- Front housing of a small brake gearmotor. It bolts to the machine, carries two reducer shafts and holds their grease.
- Datum: mounting face, distances rearward. Angles run from the countershaft, 30 mm off the output axis, counter-clockwise seen from the rear.
- Machine: 120 square, four 9 mm holes on a 140 circle at 45°; spigot 50 h7, 5 forward.
- Output shaft: seal 35 x 5 in the spigot; bearing 42 x 12 from 1.
- Countershaft: needle bearing 12 x 10 ending at 13.25; thrust washer 16 x 1 from 13.5.
- Turning inside: wheel 50.1 across, 15 to 35, with a 32 mm hub from 13; pinion 13.7 across, 15 to 37.
- Bearing bridge at 37: M5 screws on a 68 circle at ±75° and 180°; 8 mm dowels at ±75°.
- Motor bracket joint at 46: ring 118.6 over 112; M5 x 25 screws on a 100 circle at 45°; 8 mm dowels at 45° and 225°.
- Bearing loads: 1.9 kN and 0.6 kN.
- Coolant splash outside. 12,000 a year.

The case needs many accurate seats in one closed shell, 12,000 times a year. That suits a die casting in A380 with 0.5 mm of stock on the seats. The bearing load is mild: 1,900 N over 42 x 12 mm is 3.8 MPa.

Wheel and pinion run in a close well. It is 54 mm across at its floor, about 2 mm clear of the wheel, so the grease stays at the teeth. From the mounting face the casting is cored out round this well, which leaves walls of about 4 mm. Four ribs run from the well towards the bolt bosses.

The screws for the motor bracket go in from the mounting face. Their 10 mm holes are sunk 37.5 mm deep, so the heads stay below the face and an M5 x 25 reaches the bracket. The bridge stands on three bosses tapped 16 mm deep. A 1 mm web between seal and bearing is the stop for the seal.

The model, in CadQuery:

```python
"""Gear case."""

import cadquery as cq
from math import cos, radians, sin, tan

DRAFT = 1.5
DIE_STOCK = 0.5
TIGHT = 0.03
LEAD_IN = (0.4, 1.1)
MILLED_LEAD_IN = (0.4, 0.7)
B6004_OD = 42  # ISO 15
NEEDLE_BEARING_OD = 12  # outside diameter, once pressed in
OUT_SEAL_OD = 35  # DIN 3760 form AS
THRUST8_OD, THRUST8_T = 16, 1
M5_CLEAR = 5.5
M5_CORE = 4.2
CENTRES = 30
FLANGE, FLANGE_T, FLANGE_R, FLANGE_PCD, FLANGE_HOLE, FLANGE_RIM, FLANGE_POCKET = 120, 10, 10, 140, 9, 2.5, 4
SPIGOT_D, SPIGOT_L = 50, 5
CASE_D, CASE_L, CASE_DRAFT, ROOM_D, WALL, RIB_T = 118.6, 46, 0.6, 112, 4, 4
BOLT_PCD, BOLT_BOSS_D, BOLT_SINK_D, BOLT_SINK = 100, 15, 10, 37.5
DOWEL_D = 8
DOWEL_DRILL = 7.7
DOWEL_L = 8
FRONT_BEARING_AT, WEB_BORE, NEEDLE_SEAT_AT, THRUST_AT = 1, 30, 3, 13.5
WELL_D, WELL_LOBE_D, WELL_AT, DECK_AT = 54, 19, 14, 35  # a close well keeps the grease at the output stage
BRIDGE_AT = 37
BRIDGE_PCD = 68
BRIDGE_ANGLES = (75, -75, 180)
BRIDGE_BOSS_D = 12
BRIDGE_THREAD = 16


def on_circle(d, angle):
    return d / 2 * cos(radians(angle)), d / 2 * sin(radians(angle))


def bolt_circle(d, count, start):
    return [on_circle(d, start + 360 * i / count) for i in range(count)]


BOLTS, FLANGE_HOLES = bolt_circle(BOLT_PCD, 4, 45), bolt_circle(FLANGE_PCD, 4, 45)
BRIDGE_SCREWS = [on_circle(BRIDGE_PCD, a) for a in BRIDGE_ANGLES]
DOWELS, BRIDGE_DOWELS = BOLTS[::2], BRIDGE_SCREWS[:2]
DOWEL_SEATS = [(*p, CASE_L) for p in DOWELS] + [(*p, BRIDGE_AT) for p in BRIDGE_DOWELS]


def turned(*outline):
    """A solid of revolution about z from corners (r, z)."""
    return cq.Workplane("XZ").polyline(outline).close().revolve(360, (0, 0, 0), (0, 1, 0))


def placed(tool, points):
    """Copies of a solid at the points."""
    return cq.Workplane("XY").pushPoints(points).eachpoint(lambda loc: tool.val().moved(loc))


def disc(d, length, z=0):
    return turned((0, z), (d / 2, z), (d / 2, z + length), (0, z + length))


def peg(d, root, tip, draft=DRAFT):
    """A drafted boss or core pin, d across at its tip."""
    return turned((0, root), (d / 2 + abs(tip - root) * tan(radians(draft)), root), (d / 2, tip), (0, tip))


def bored(d, mouth, floor, lead_in=LEAD_IN):
    """A seat, from the lead-in at its mouth to its floor."""
    c, run = lead_in
    return turned(
        (0, mouth),
        (d / 2 + c, mouth),
        (d / 2, mouth + (run if floor > mouth else -run)),
        (d / 2, floor),
        (0, floor),
    )


def tapped(d, core, thread, depth):
    """A blind hole, tapped or reamed, down from z = 0."""
    return turned((0, 1), (d / 2, 1), (d / 2, -thread), (core / 2, -thread), (core / 2, -depth), (0, -depth - 0.18 * core))


def gear_room(boss_d=BOLT_BOSS_D):
    return (
        cq.Sketch()
        .push([cq.Location((0, 0, 0), (0, 0, 1), 45)])  # the circle starts inside a boss
        .circle(ROOM_D / 2)
        .reset()
        .parray(ROOM_D / 2, 45, 360, 4)
        .slot(ROOM_D - BOLT_PCD, boss_d, mode="s")
        .reset()
        .vertices()
        .filter(lambda v: v.Center().Length > ROOM_D / 2 - 1)
        .fillet(3)
        .reset()
    )


def well(wall):
    """The room round output wheel and pinion, with so much wall."""
    lobe = peg(WELL_LOBE_D + 2 * wall, DECK_AT, WELL_AT - wall).translate((CENTRES, 0, 0))
    return peg(WELL_D + 2 * wall, DECK_AT, WELL_AT - wall).union(lobe)


def case_casting():
    s, under_deck = DIE_STOCK, DECK_AT - WALL
    flange = cq.Sketch().rect(FLANGE, FLANGE).vertices().fillet(FLANGE_R).reset()
    case = cq.Workplane("XY", origin=(0, 0, -s)).placeSketch(flange).extrude(FLANGE_T + s, taper=DRAFT)
    pockets = (
        cq.Sketch()
        .rect(FLANGE - 2 * FLANGE_RIM, FLANGE - 2 * FLANGE_RIM)
        .vertices()
        .fillet(FLANGE_R)
        .reset()
        .circle(CASE_D / 2 + 2, mode="s")
        .parray(FLANGE_PCD / 2, 45, 360, 4)
        .circle(FLANGE_HOLE, mode="s")
        .reset()
        .vertices()
        .fillet(1.2)
        .reset()
    )
    case = case.cut(
        cq.Workplane("XY", origin=(0, 0, FLANGE_T)).placeSketch(pockets).extrude(-FLANGE_POCKET, taper=5)
    )
    case = case.union(peg(CASE_D, FLANGE_T, CASE_L + s, CASE_DRAFT))
    case = case.cut(
        cq.Workplane("XY", origin=(0, 0, CASE_L + s))
        .placeSketch(gear_room())
        .extrude(DECK_AT - CASE_L - s, taper=2 * DRAFT)
    )
    # cored from the flange face round the well, its bosses and ribs
    case = case.cut(
        cq.Workplane("XY", origin=(0, 0, -s))
        .placeSketch(gear_room(BOLT_BOSS_D + 2))
        .extrude(under_deck + s, taper=DRAFT)
    )
    case = case.edges().filter(lambda e: under_deck - 0.01 < e.Center().z < DECK_AT + 0.01).fillet(1.5)
    ribs = (
        cq.Workplane("XY", origin=(0, 0, under_deck))
        .polarArray(BOLT_PCD / 3, 45, 360, 4)
        .rect(BOLT_PCD / 4, RIB_T)
        .extrude(1 - under_deck, taper=DRAFT)
    )
    case = (
        case.union(well(WALL))
        .union(peg(SPIGOT_D + 2 * s, WELL_AT, -SPIGOT_L - s))
        .union(peg(NEEDLE_BEARING_OD + 2 * WALL, WELL_AT, -s).translate((CENTRES, 0, 0)))
        .union(placed(peg(BRIDGE_BOSS_D - 2, DECK_AT, WELL_AT + 1), BRIDGE_SCREWS))
        .union(placed(peg(BRIDGE_BOSS_D, DECK_AT, BRIDGE_AT + s, 3), BRIDGE_SCREWS))
        .union(ribs)
    )
    # cored holes
    return (
        case.cut(well(0))
        .cut(peg(OUT_SEAL_OD - 3 * s, -SPIGOT_L - s, -s, 3))
        .cut(peg(WEB_BORE, WELL_AT, -s, 3))
        .cut(peg(B6004_OD - 3 * s, WELL_AT, FRONT_BEARING_AT + s, 2))
        .cut(peg(NEEDLE_BEARING_OD - 4 * s, WELL_AT, NEEDLE_SEAT_AT + s, 3).translate((CENTRES, 0, 0)))
        .cut(placed(peg(3, BRIDGE_AT + s, BRIDGE_AT - BRIDGE_BOSS_D, 2), BRIDGE_SCREWS))
        .cut(placed(peg(BOLT_SINK_D, -s, BOLT_SINK), BOLTS))
        .cut(placed(peg(M5_CLEAR, CASE_L + s, BOLT_SINK), BOLTS))
        .cut(placed(peg(BOLT_SINK_D + 2, -s, FLANGE_T - WALL, 3), bolt_circle(ROOM_D, 4, 45)))
        .cut(placed(peg(FLANGE_HOLE - 3 * s, FLANGE_T, -s, 2.5), FLANGE_HOLES))
    )


machined = turned(
    (0, -SPIGOT_L),
    (SPIGOT_D / 2 - 0.5, -SPIGOT_L),
    (SPIGOT_D / 2, -SPIGOT_L + 0.5),
    (SPIGOT_D / 2, 0),
    (FLANGE, 0),
    (FLANGE, CASE_L),
    (0, CASE_L),
)
bridge_seats = [(*p, BRIDGE_AT) for p in BRIDGE_SCREWS]

result = (
    case_casting()
    .intersect(machined)
    .cut(bored(OUT_SEAL_OD, -SPIGOT_L, 0))  # H8
    .cut(bored(B6004_OD, WELL_AT, FRONT_BEARING_AT, MILLED_LEAD_IN))  # H7
    .cut(disc(THRUST8_OD + 1, THRUST8_T, THRUST_AT).translate((CENTRES, 0, 0)))
    .cut(bored(NEEDLE_BEARING_OD - TIGHT, THRUST_AT, NEEDLE_SEAT_AT, MILLED_LEAD_IN).translate((CENTRES, 0, 0)))  # R7
    .cut(placed(disc(BRIDGE_BOSS_D + 2, 1), bridge_seats))
    .cut(placed(tapped(5, M5_CORE, BRIDGE_THREAD, BRIDGE_THREAD + 3), bridge_seats))
    .cut(placed(disc(DOWEL_D - TIGHT, -DOWEL_L / 2), DOWEL_SEATS))
    .cut(placed(disc(DOWEL_DRILL, -DOWEL_L / 2 - 1), DOWEL_SEATS))
    .cut(placed(disc(FLANGE_HOLE, FLANGE_T), FLANGE_HOLES))
)
```
